In a snap-action switch drive, this lever carries a spring over its dead centre. It turns on a fixed 6 mm pillar between two plates 16 mm apart, and holds a hardened 4 mm pin firmly at 14.14 mm from the pivot. The arm swings from 45 to 135 degrees, measured from x (right) towards y (up). A spring seat 11 mm across sits on the pin at mid-width and pushes towards the pivot with up to 330 N; it comes from above, slightly to the left. A fixed column, 9 mm in diameter, stands 10.5 mm left of the pivot and 1.5 mm below it, and the lever must clear it throughout. The housing is solid below the column, and to its left as high as its top, and a wall runs 7.8 mm below the pivot; the lever must clear these too. It is greased once and has to last thousands of throws. We need 40,000 annually.

The spring pushes at mid-width, so a single arm would twist. I make a stirrup with two 2 mm cheeks, one on each side of the seat. It is 15.6 mm wide outside, which leaves 0.4 mm between the plates, and 11.6 mm inside for the 11 mm seat.

It is stamped in a progressive die, and both cheeks are bent up from a short bridge. The bridge lies to the right of the arm, 10.5 mm out, away from the column and the spring. With the arm at 45 degrees its corner comes 7.4 mm below the pivot, which leaves 0.4 mm to the wall. Pivot and pin holes are drilled through both cheeks after bending, so that they line up. The pivot is 6.2 mm. The pin's seat is then reamed to 3.97 mm, for a press fit; the pin is only about 0.03 mm larger, and a drill alone can cut wider than that.

With the arm at 135 degrees the column comes up against its flank, so I scoop out a 5 mm radius there, which leaves 0.5 mm. The pivot is case hardened because it wears; the pin's seat stays soft.

CAD program (build123d, mm):

```python
"""Toggle lever. A stirrup about its pivot; the arm points along x."""

from math import sqrt
from build123d import *

SHEET = 2
LINK_TRAVEL = 20
LEVER_ARM = LINK_TRAVEL / sqrt(2)
LEVER_W, LEVER_BOSS, LEVER_BACK, LEVER_BRIDGE, LEVER_R, PIVOT_HOLE = 15.6, 5.5, 10.5, 8, 3, 6.2
PIN_SEAT = 3.97


def outline(*corners, mode=Mode.ADD):
    """A polygon in the open sketch; a corner (x, y, r) is rounded."""
    clockwise = sum(a[0] * b[1] - a[1] * b[0] for a, b in zip(corners, corners[1:] + corners[:1])) < 0
    with BuildSketch() as shape:
        Polygon(*[c[:2] for c in (reversed(corners) if clockwise else corners)], align=None)
        for x, y, r in (c for c in corners if len(c) == 3):
            fillet(shape.vertices().sort_by_distance((x, y, 0))[0], r)
    add(shape.sketch, mode=mode)


def span(x0, x1, y0, y1, r=0, mode=Mode.ADD):
    """A rectangle between two corners."""
    outline(*[(x, y, r) if r else (x, y) for x, y in ((x0, y0), (x1, y0), (x1, y1), (x0, y1))], mode=mode)


def both(points):
    """A half outline and its mirror image below the x axis."""
    return [*points, *[(x, -y, *r) for x, y, *r in reversed(points)]]


half, outer = LEVER_W / 2, LEVER_R + SHEET
with BuildPart() as lever:
    with BuildSketch(Plane.YZ.offset(-LEVER_BOSS)):
        outline(*both([(LEVER_BOSS, half - SHEET), (SHEET - LEVER_BACK, half - SHEET, LEVER_R)]),
                *reversed(both([(LEVER_BOSS, half), (-LEVER_BACK, half, outer)])))
    extrude(amount=LEVER_ARM + 2 * LEVER_BOSS)
    with BuildSketch():
        with Locations((LEVER_ARM / 2, 0)):
            SlotCenterToCenter(LEVER_ARM, 2 * LEVER_BOSS)
        span(0, LEVER_BRIDGE, -LEVER_BACK, 0)
        with Locations((6.4, 8.5)):  # it clears the fixed column
            Circle(5, mode=Mode.SUBTRACT)
        outline((0, LEVER_BOSS), (5, 4), (5, LEVER_BOSS), mode=Mode.SUBTRACT)  # and so does the notch's corner, as it swings past
    extrude(amount=half, both=True, mode=Mode.INTERSECT)
    Hole(PIVOT_HOLE / 2)
    with Locations((LEVER_ARM, 0)):
        Hole(PIN_SEAT / 2)

result = lever.part
```
